On top of a humanoid's helmet, a lid protects the microphones and lets speech reach them; 150 are needed a year, for indoor use. It lies in a flat-floored recess 70.6 mm long and 58.6 mm wide, with corners of 14 mm radius, and its top must carry on the helmet's domed surface, which peaks 13.5 mm above the floor. From the recess's centre, a microphone disc 40 mm across and 4 mm high stands on the floor 3 mm to the rear, with four capsules on a 16 mm radius at 45 degrees to the head's length, and the floor, 2 mm thick, has two screw holes on the centre line, 29 mm to the rear and 24 mm to the front.

Sound has to come in, but fingers and knocks shouldn't. The lid is therefore a solid piece of PA12 under the dome, hollowed only for the microphones. The pocket is 44 mm across and 6 mm deep, so it leaves 2 mm of air round and over the disc. A 1.6 mm hole lies over each capsule, and must be sealed to it. If all four open into one air space, of 4.1 cm³, then with holes about 6.5 mm long that space resonates near 0.9 kHz and passes only about a tenth of the sound pressure at 3 kHz: speech comes in muffled, and the four capsules hear nearly the same. So before the lid goes on, a self-adhesive ring of soft closed-cell foam, 7 mm across and 3 mm thick with a 3 mm hole, is stuck on the disc round each capsule. The lid squeezes it to 2 mm, which leaves each capsule only 0.014 cm³ of air of its own and lifts the resonance to about 7 kHz.

Its outline is 0.3 mm smaller than the recess on every side, which allows for the roughness of sintering and the paint. Two tapping screws come up through the recess's floor, outside the pocket, and hold in 4.5 mm of thread. The top stays free of heads, but the lid comes off only with the helmet.

A domed top that must match its neighbour, at 150 a year, is a case for sintering.

The part in CadQuery (millimetres):

```python
"""Crown: the lid on the helmet. x points forward and z up; the recess's centre lies at x = 19, y = 0, and its floor at z = 127."""

import math
import cadquery as cq


def section(z, half, back, front, n, mid):
    """The outline across Z at z: half the width at mid, and from back to front along x.
    n: 2 an ellipse, 3 full, 6 nearly square."""
    edges = []
    for high in (front - mid, back - mid):
        turns = [k * math.pi / 200 for k in range(201)]
        unit = [(math.copysign(abs(math.cos(t)) ** (2 / n), math.cos(t)) * (k != 100), math.sin(t) ** (2 / n) if k < 200 else 0) for k, t in enumerate(turns)]
        fine = [(mid + high * rise, -half * across) for across, rise in unit]
        run = [0]
        for a, b in zip(fine, fine[1:]):
            run.append(run[-1] + math.dist(a, b))
        points = [fine[0]]
        for k in range(1, 14):
            s = run[-1] * k / 14
            i = sum(r <= s for r in run) - 1
            t = (s - run[i]) / (run[i + 1] - run[i])
            points.append(tuple(a + (b - a) * t for a, b in zip(fine[i], fine[i + 1])))
        points.append(fine[-1])
        ways = [cq.Vector(math.copysign(run[-1] / 14, way * high), 0, 0) for way in (1, -1)]
        edges.append(cq.Edge.makeSpline([cq.Vector(x, y, z) for x, y in points], tangents=ways, parameters=list(range(15)), scale=False))
    return cq.Wire.assembleEdges(edges)


def even(rows):
    """Rows at even steps, on curves that pass through the given ones and never overshoot them."""
    flat = [(*r, (r[2] + r[3]) / 2) for r in rows]
    steps = [math.hypot(b[0] - a[0], max(abs(v - u) for u, v in zip(a[1:4], b[1:4]))) for a, b in zip(flat, flat[1:])]
    rates = [[(v - u) / h for u, v in zip(a, b)] for a, b, h in zip(flat, flat[1:], steps)]
    slopes = [rates[0], *([2 * p * q / (p + q) if p * q > 0 else 0 for p, q in zip(a, b)] for a, b in zip(rates, rates[1:])), rates[-1]]
    out, count = [], min(max(round(sum(steps) / 11), 14), 36)
    for i in range(count):
        s, k = i * sum(steps) / (count - 1), 0
        while k < len(steps) - 1 and s > steps[k]:
            s, k = s - steps[k], k + 1
        t, h = s / steps[k], steps[k]
        out.append([(1 + 2 * t) * (1 - t) ** 2 * a + t * (1 - t) ** 2 * h * p + t * t * (3 - 2 * t) * b + t * t * (t - 1) * h * q
                    for a, b, p, q in zip(flat[k], flat[k + 1], slopes[k], slopes[k + 1])])
    return out


def body(rows):
    """A smooth solid along Z through rows (place, half width, back, front, n)."""
    return cq.Solid.makeLoft([section(*r) for r in even(rows)])


WALL = 2  # the wall of all covers
HELMET_ROWS = [(-37, 30, -10, 70, 2.4), (-23, 45, -35, 83, 2.6), (-3, 57, -50, 90, 2.8), (25, 65, -55, 95, 2.9), (55, 70, -57, 107, 3), (78, 70, -55, 118, 3),
               (92, 69, -53, 117, 3), (109, 64, -46, 104, 2.9), (124, 54, -34, 79, 2.7), (135, 37, -17, 51, 2.4), (140.5, 10, 4, 26, 2)]

CROWN_FLOOR = 127
MICROPHONES = (16, 40)
SCREW_LENGTH, PILOT = 6.5, 1.7
CROWN_SCREWS = [(-10, 0), (43, 0)]

floor = cq.Workplane("XY", origin=(0, 0, CROWN_FLOOR))

crown = (
    floor.center(19, 0).rect(70, 58).extrude(150 - CROWN_FLOOR)
    .edges("|Z").fillet(14)
    .intersect(cq.Workplane(obj=body(HELMET_ROWS)), clean=False)
)

# its roof squeezes a foam ring round each capsule from 3 to 2
recess = floor.center(MICROPHONES[0], 0).circle((MICROPHONES[1] + 4) / 2).extrude(6)
sound_holes = floor.center(MICROPHONES[0], 0).polarArray(16, 45, 360, 4).circle(1.6 / 2).extrude(150 - CROWN_FLOOR)
# pilot holes for tapping screws
pilot_holes = floor.pushPoints(CROWN_SCREWS).circle(PILOT / 2).extrude(SCREW_LENGTH + 0.8 - WALL)

result = (
    crown
    .cut(recess, clean=False)
    .cut(sound_holes, clean=False)
    .cut(pilot_holes, clean=False)
)
```
